On top of a floor robot's gearbox, the output shaft has to drive two sweeping brushes in opposite senses: one by a belt directly, the other through a neighbouring gear. Design the piece on the shaft that does both.

z = 0 is the belt's middle plane. The shaft is 3 mm up to a shoulder at z −5.25, then 2 mm and knurled up to z 2.2. The gearbox's roof is at −5.45. The neighbour is an acetal gear of 27 teeth, module 0.5, 20°, at 13.5 mm, from z −5.25 to −2.2; it must turn at the shaft's speed.

The belt is round, 1.5 mm, silicone. It runs to a pulley of 19 mm pitch diameter, 66 mm away, which should turn at about 100 rpm when the shaft does 191. Each brush takes 5 mN m. Yearly number: 200,000.

Equal speed at 13.5 mm centres means 27 teeth of module 0.5, the same as the neighbour. For the belt, 19 x 100/191 gives a pitch diameter of 10 mm.

I put gear and pulley in one PA6 moulding, which suits the acetal mate. The teeth fill z −5.25 to −2.2. The pulley stands on them, 4.4 mm wide, with a groove that narrows from 2.4 to 1.1 mm. Two slides form the groove. The gear is wider than the pulley's rim and lies under it.

Each brush asks 5 x 10/19 = 2.6 mN m here, so a tooth sees only 0.4 N. The bore therefore matters more than the teeth. It is 1.97 mm, pressed on the knurl over about 7 mm and down to the shoulder, which leaves 0.2 mm above the roof.

A 1.8 mm deep recess underneath keeps the gear's section from being thick.

CAD program (build123d, mm):

```python
"""Pulley gear. Pressed onto the output shaft's tip, down to its shoulder"""

from math import acos, copysign, cos, pi, radians, sin, tan
from build123d import *

WALL = 1.6
DRAFT = 1.0
LEAD_IN = 0.3
PRESS_BORE = 1.97
MODULE = 0.5
PRESSURE = 20.0
ADDENDUM = 1.0
BACKLASH = 0.1
TWIN_TEETH = 27
GEARBOX_FOOT_Z = 30.0
MOTOR_FLATS = 15.1
CASE_DEPTH = MOTOR_FLATS / 2 + WALL
GEARBOX_Z = GEARBOX_FOOT_Z + CASE_DEPTH
CASE_CEILING = 4.0
END_PLAY = 0.2
TWIN_FOOT_Z = GEARBOX_Z + CASE_CEILING + WALL + END_PLAY
BELT_Z = 50.2
BELT_D = 1.5
SMALL_PULLEY = 10.0
PULLEY_W = 4.4


def lean(height, draft=DRAFT):
    """How far a drafted wall moves in over that height."""
    return height * tan(radians(draft))


class Pad(BasePartObject):
    """A plan extruded from z0 to z1, up or down, narrowing by its draft."""

    def __init__(self, plan, z0, z1, draft=0.0, mode=Mode.ADD):
        face, rise = plan.face(), Vector(0, 0, abs(z1 - z0))
        pad = Solid.extrude_taper(face, rise, draft) if draft else Solid.extrude(face, rise)
        super().__init__((pad if z1 > z0 else pad.mirror(Plane.XY)).translate((0, 0, z0)), mode=mode)


class Turned(BasePartObject):
    """A section of (radius, z) corners revolved about z."""

    def __init__(self, *corners, mode=Mode.ADD):
        super().__init__(Solid.revolve(Face(Wire.make_polygon([(r, 0, z) for r, z in corners])), 360, Axis.Z), mode=mode)


class Bore(Turned):
    """A hole from its mouth at z0, which has a lead-in, to z1."""

    def __init__(self, d, z0, z1, draft=0.0, lead=LEAD_IN):
        r, throat = d / 2, z0 + copysign(lead, z1 - z0)
        super().__init__((0, z0), (r + lead, z0), (r - lean(lead, draft), throat), (r - lean(abs(z1 - z0), draft), z1), (0, z1), mode=Mode.SUBTRACT)


def involute(angle):
    return tan(angle) - angle


def toothed(teeth, root, flank, z=0.0):
    """A gear's outline, one tooth on +x. flank: (radius, half the tooth's angle) at its foot, middle and tip."""
    def point(r, angle):
        return Vector(r * cos(angle), r * sin(angle), z)

    edges, pitch, (foot_r, foot) = [], 2 * pi / teeth, flank[0]
    for k in range(teeth):
        up, down = ([point(r, k * pitch + way * half) for r, half in flank[::-way]] for way in (-1, 1))
        gap = [down[-1], *([point(root, k * pitch + foot), point(root, (k + 1) * pitch - foot)] if root < foot_r else []), point(foot_r, (k + 1) * pitch - foot)]
        edges += [Edge.make_three_point_arc(*up), Edge.make_line(up[-1], down[0]), Edge.make_three_point_arc(*down)]
        edges += [Edge.make_line(a, b) for a, b in zip(gap, gap[1:])]
    return Face(Wire(edges))


def half_tooth(teeth, shift, r):
    """Half the angle that a spur tooth takes up at radius r."""
    pressure = radians(PRESSURE)
    base = MODULE * teeth / 2 * cos(pressure)
    return (pi / 2 + 2 * shift * tan(pressure) - BACKLASH / 2 / MODULE) / teeth + involute(pressure) - involute(acos(min(base / r, 1)))


def spur(teeth, shift=0.0):
    pitch_r = MODULE * teeth / 2
    root, tip = pitch_r + MODULE * (shift - 1.25), pitch_r + MODULE * (shift + ADDENDUM)
    foot = max(root, pitch_r * cos(radians(PRESSURE)))
    return toothed(teeth, root, [(r, half_tooth(teeth, shift, r)) for r in (foot, 0.55 * foot + 0.45 * tip, tip)])


def belt_groove(pitch_d):
    """(radius, z) up the rim of a pulley whose belt runs at z = 0."""
    root, rim, half = (pitch_d - BELT_D) / 2, pitch_d / 2 + 0.6, PULLEY_W / 2
    return [(rim, -half), (rim, -1.2), (root, -0.55), (root, 0.55), (rim, 1.2), (rim, half)]


bore = PRESS_BORE
hub_d = 5.2
draft = 0.0

foot = TWIN_FOOT_Z - BELT_Z
with BuildPart() as gear:
    Pad(spur(TWIN_TEETH), foot, -PULLEY_W / 2)
    Turned((0, -PULLEY_W / 2), *belt_groove(SMALL_PULLEY), (0, PULLEY_W / 2))
    Turned((hub_d / 2, foot), (4.9, foot), (4.6, foot + 1.8), (hub_d / 2 + 0.2, foot + 1.8), mode=Mode.SUBTRACT)
    Bore(bore, foot, PULLEY_W / 2, draft)

result = gear.part
```
